A round mast slides up and down through the open top of a microphone stand's column. The column's end needs closing, for looks and against dust. The datum is the column's top rim.

- Column: 48.3 mm outside, bored 42.5 mm; the wall there is 2.9 mm.
- A plunger crosses the bore from 20 mm below the rim downward.
- Mast: 28 mm, painted, with 0.15 mm of side play in its guide. It must never be touched.
- A ring on the mast comes down to 40 mm above the rim. At least 25 mm must stay free there for fingers.
- No working load, only handling; it must not lift off or rattle.
- Dry indoor use.
- 200 a year.

The cap does three small jobs: it covers the tube's edge, narrows the gap round the mast and stays put. One turned piece of 6061 does them all, and its spigot and bore can be cut in the same chucking.

The spigot is 42.58 mm in a 42.5 mm bore, so it presses in with 0.08 mm of interference and needs no screw. It is 10 mm long, which leaves another 10 mm before the plunger.

The bore is 29 mm. That leaves 0.5 mm a side round the mast, or about 0.3 mm when the mast leans through its full play: close enough to keep most dust out, and never touching. The head is 5 mm high and flush with the column at 48.3 mm, so 35 mm stays free under the mast's ring. A 1.7 mm chamfer takes the sharp corner off the top.

CAD program (OpenSCAD, mm):

```openscad
// Cap.

$fn = 96;

EDGE = 0.5;
PRESS = 0.08;  // interference of a turned spigot in its bore
COLUMN_D = 48.3;
CAP_H = 5;
CAP_EDGE = 1.7;
CAP_BORE = 29;
CAP_SEAT = 42.5;  // the column's bore
CAP_SPIGOT = 10;  // the spigot's length in it

module cap() {
    column_r = COLUMN_D / 2;
    spigot_r = (CAP_SEAT + PRESS) / 2;
    bore_r = CAP_BORE / 2;

    rotate_extrude()
        polygon([
            // spigot
            [bore_r, -CAP_SPIGOT + EDGE],
            [bore_r + EDGE, -CAP_SPIGOT],
            [spigot_r - EDGE, -CAP_SPIGOT],
            [spigot_r, -CAP_SPIGOT + EDGE],
            [spigot_r, 0],
            // head
            [column_r, 0],
            [column_r, CAP_H - CAP_EDGE],
            [column_r - CAP_EDGE, CAP_H],
            [bore_r + EDGE, CAP_H],
            [bore_r, CAP_H - EDGE]
        ]);
}

cap();
```
